- Dip tube through which a cell culture is drawn from a glass vessel. The user slides it up and down, and takes it out for cleaning.
- Datum: the lid's top face, z up.
- It goes in from above through a gland of 6.2 mm bore, with an O-ring that is 5.4 mm wide inside when seated and must seal on a 6 mm tube while it slides. A slit plastic ferrule grips the tube.
- Upper end: in the 6.1 mm socket of a hose nipple, from z 23 to 28; the nipple's bore is 4 mm. The joint must be tight and leave no crevice.
- Lower end: the glass below it lies at z -472.5. Stay about 3.5 mm clear.
- Culture, ethanol, steam at 121 °C.
- 300 a year.

A 6 mm tube with a 1 mm wall matches both the gland and the nipple's 4 mm bore. It is 316, polished, because it slides in a seal and touches culture. It runs from z -469 to 28, 497 mm long.

The foot is what could ruin the gland: a square end could cut the O-ring each time. It is therefore coned at 15° over 1.5 mm, down to 5.2 mm. That is smaller than the seated ring's 5.4 mm, so the tube enters first and then opens it. The cone's edges are rounded, 2 mm where it meets the tube and 0.2 mm at the tip.

The upper end is turned alike, so the tube can't be brazed in upside down. About 3.2 mm of full diameter remain in the 5 mm socket, and the cone holds filler.

Both ends are faced and coned in a collet on the lathe.

The part in OpenSCAD (millimetres):

```openscad
// Harvest tube. The rounded cone at its foot opens the gland's O-ring without cutting it. Both ends are alike, so that it can't be brazed in upside down.

$fn = 96;

LID_TOP = 528;
HARVEST_D = 6;
HARVEST_WALL = 1;
HARVEST_END = 59;
HARVEST_SOCKET = 28;
// length, angle and edge radii of the tube's lead-ins, ISO 3601-2
LEAD_IN = 1.5;
LEAD_ANGLE = 15;
LEAD_NOSE = 0.2;
LEAD_BLEND = 2;

foot = HARVEST_END - LID_TOP;
top = HARVEST_SOCKET;
r = HARVEST_D / 2;
bore = r - HARVEST_WALL;
tip = r - LEAD_IN * tan(LEAD_ANGLE);

function arc(centre, radius, from, to, steps) = [
    for (i = [0 : steps])
        let (a = from + (to - from) * i / steps)
            centre + radius * [cos(a), sin(a)]
];

// outer edge of one end, from its face at height 0 up to the full diameter
lead_in = concat(
    arc([tip - LEAD_NOSE * tan((90 - LEAD_ANGLE) / 2), LEAD_NOSE],
        LEAD_NOSE, -90, -LEAD_ANGLE, 10),
    arc([r - LEAD_BLEND, LEAD_IN + LEAD_BLEND * tan(LEAD_ANGLE / 2)],
        LEAD_BLEND, -LEAD_ANGLE, 0, 6)
);

module wall() {
    polygon(concat(
        [[bore, foot]],
        [for (p = lead_in) [p[0], foot + p[1]]],
        [for (i = [len(lead_in) - 1 : -1 : 0]) [lead_in[i][0], top - lead_in[i][1]]],
        [[bore, top]]
    ));
}

module dip() {
    rotate_extrude() wall();
}

dip();
```
